- Carries one removable tail panel of a drone.
- Datum: the boom's axis, measured outward along the panel.
- It sits in a socket from 10 to 80 mm, and is bonded with epoxy into the panel's ribs at 80 to 86 mm and 187 to 190 mm. Socket and ribs will be bored to suit; the panel leaves room for 14 mm at most.
- An M3 screw comes in from the panel's upper side at 68 mm and must keep the panel from sliding off.
- Loads: 50 N of lift, up or down, centred 335 mm out; or 45 N aft at the same place during launch.
- A separate pin stops the panel from turning. Rain and dust.
- Made for 80 a year.

Lift is the worse case, because the lock screw's hole then takes metal from the top and bottom of the rod. The moment there is at most 50 N × 267 mm = 13 N m.

With a 3 mm hole, a 12 mm rod has a section modulus of about 100 mm³, so the stress is 134 MPa. An 8 mm rod would reach over 600 MPa and fail. Twelve fits inside the panel and leaves about 1 mm of rib above and below, and in 7075 it leaves a large margin for rough handling.

The rod is 180 mm long, from the bottom of the socket to the outer face of the second rib. That holds the panel at two points 100 mm apart. It is plain bar, sawn to length, with one M3 thread right through at 68 mm. The screw goes into the rod itself, so it can't slide out of the socket, and the epoxy in the ribs keeps the panel on the rod. The rod fits either side of the aircraft.

The model, in build123d:

```python
"""Tail rod."""

from build123d import *

TAIL_ROD = 12
TAIL_ROD_X = (10, 190)
TAIL_LOCK_X = 68
ADD = Mode.ADD
CUT = Mode.SUBTRACT
X = Vector(1, 0, 0)
Z = Vector(0, 0, 1)


def rod(d, at, way, length, mode=ADD):
    add(Solid.make_cylinder(d / 2, length, Plane(origin=at, z_dir=way)), mode=mode)


def bore(d, at, way, length):
    rod(d, at, way, length, CUT)


with BuildPart() as part:
    rod(TAIL_ROD, (TAIL_ROD_X[0], 0, 0), X, TAIL_ROD_X[1] - TAIL_ROD_X[0])
    bore(3, (TAIL_LOCK_X, 0, -TAIL_ROD), Z, 2 * TAIL_ROD)

result = part.part
```
